Each jaw of our gripper swings on one pin, so we need 1,000 a year. Measure from the middle of the pin, y along it. Two aluminium walls hold it in 10 mm bores, from 12.1 to 31.5 mm out on either side. Between them the jaw runs on two plain PTFE-lined bushes of 10 mm bore, each covering 3 to 12 mm from the middle. The jaw loads the pin across its axis with up to 11.4 kN and turns through about 92°. The pin goes in by hand from the back and must come out again for service, without standing proud of the walls. An M6 threaded hole meets the back bore from above at y = 21.5 and can be used to keep it in place. Dusty indoor air.

Bending decides the material. If each wall's reaction is taken at mid-wall, which is pessimistic, half the load acts on a 14.3 mm lever: 5,700 × 14.3 / 98 = 830 MPa. Hardened 420 stainless stands that, resists rust in the open joint and gives the bushes a hard running face.

Ends and groove are turned on bright bar. The pin is then hardened and ground centreless to 9.99 mm, which slides into the bores by hand. At 62.8 mm long it stays inside the 63 mm across the walls, and 0.4 mm chamfers help it past the bushes.

A groove 6 mm wide and 9 mm at its root takes the point of an M6 set screw. It runs all round, so the pin can go in at any angle. It starts 6.4 mm inside the wall, away from the bushes.

The model, in FreeCAD:

```python
"""Pivot pin, from its middle; z here is the brief's y, positive toward the back."""

import FreeCAD as App
import Part
from FreeCAD import Vector

LEAD = 0.4  # chamfer on both ends
HEAD_D = 63
PIVOT_D = 10
COVER_SCREW_Y = 21.5
PIN_D, PIN_L = PIVOT_D - 0.01, HEAD_D - 0.2
PIN_GROOVE_D = 9
PIN_GROOVE_W = 6
PIN_GROOVE = (PIN_GROOVE_D, COVER_SCREW_Y - PIN_GROOVE_W / 2, COVER_SCREW_Y + PIN_GROOVE_W / 2)


def section(*points):
    """Half section of a round piece, from (diameter, z) points."""
    corners = [Vector(d / 2, 0, z) for d, z in points]
    return Part.Face(Part.makePolygon(corners + corners[:1]))


def groove(outside, sizes):
    root, start, end = sizes
    return [(outside, start), (root, start), (root, end), (outside, end)]


end = PIN_L / 2
pin = section(
    (0, -end), (PIN_D - 2 * LEAD, -end), (PIN_D, LEAD - end), *groove(PIN_D, PIN_GROOVE),
    (PIN_D, end - LEAD), (PIN_D - 2 * LEAD, end), (0, end),
).revolve(Vector(0, 0, 0), Vector(0, 0, 1), 360)

result = pin
Part.show(result)
```
